On top of a robot's aluminium forearm, a 300 × 66 mm opening leads to the cables inside. The part that closes it also holds the hose and the customer's connections. From the opening's centre, six M6 threads lie at ±156 and 0 mm along the arm and ±46 mm across. It must carry an M50×1.5 hose gland, 88 mm across flats, near the elbow end; and at the wrist end two M16×1.5 air fittings and one M24×1.5 signal socket, all held by nuts from below, the gland's 58 mm across flats. The 54 mm hose tugs sideways about 130 mm above the surface at every stroke. 120 a year, with low mass preferred.

The hose's sideways tug works on a long lever, so the plate must resist bending around the gland. It is 6 mm aluminium: half the thickness would be eight times as flexible. 5052-H32 is light and stands up to damp air.

The outline is 340 × 116 mm, which covers the opening by 20 mm at the ends and 25 mm at the sides and gives the screws their edge distance. The gland's 50.4 mm hole lies on the centre line, 112 mm toward the elbow. There its hexagon clears the heads of the corner screws.

The signal socket sits 76 mm toward the wrist. The two air fittings follow at 128 mm, 30 mm apart. The nuts are tightened before the cover goes on. The gland's measures 67 mm over its corners, so its flats must face the long sides of the 66 mm opening.

The part is flat, so a laser cuts everything at once; then it is powder coated.

The part in OpenSCAD (millimetres):

```openscad
// Forearm cover.

$fn = 96;

eps = 0.01;

clear_6 = 6.6;  // ISO 273 medium

cover = [340, 116];
cover_r = 14;
cover_holes = [[156, 46], [-156, 46], [-156, -46], [156, -46], [0, 46], [0, -46]];
cover_thick = 6;
cover_gland = [112, 0];
cover_air = [[-128, -15], [-128, 15]];
cover_user = [-76, 0];
fitting_d = 16;  // threads of the tube fittings
user_d = 24;     // thread of the user's socket
gland_d = 50;    // M50x1.5

module card(size, r = 10) {
    offset(r) offset(delta = -r) square(size, center = true);
}

module holes(d, spots) {
    for (p = spots)
        translate([p[0], p[1], -eps]) cylinder(d = d, h = cover_thick + 2 * eps);
}

difference() {
    linear_extrude(cover_thick) card(cover, cover_r);
    holes(clear_6, cover_holes);
    holes(gland_d + 0.4, [cover_gland]);
    holes(fitting_d + 0.4, cover_air);
    holes(user_d + 0.4, [cover_user]);
}
```
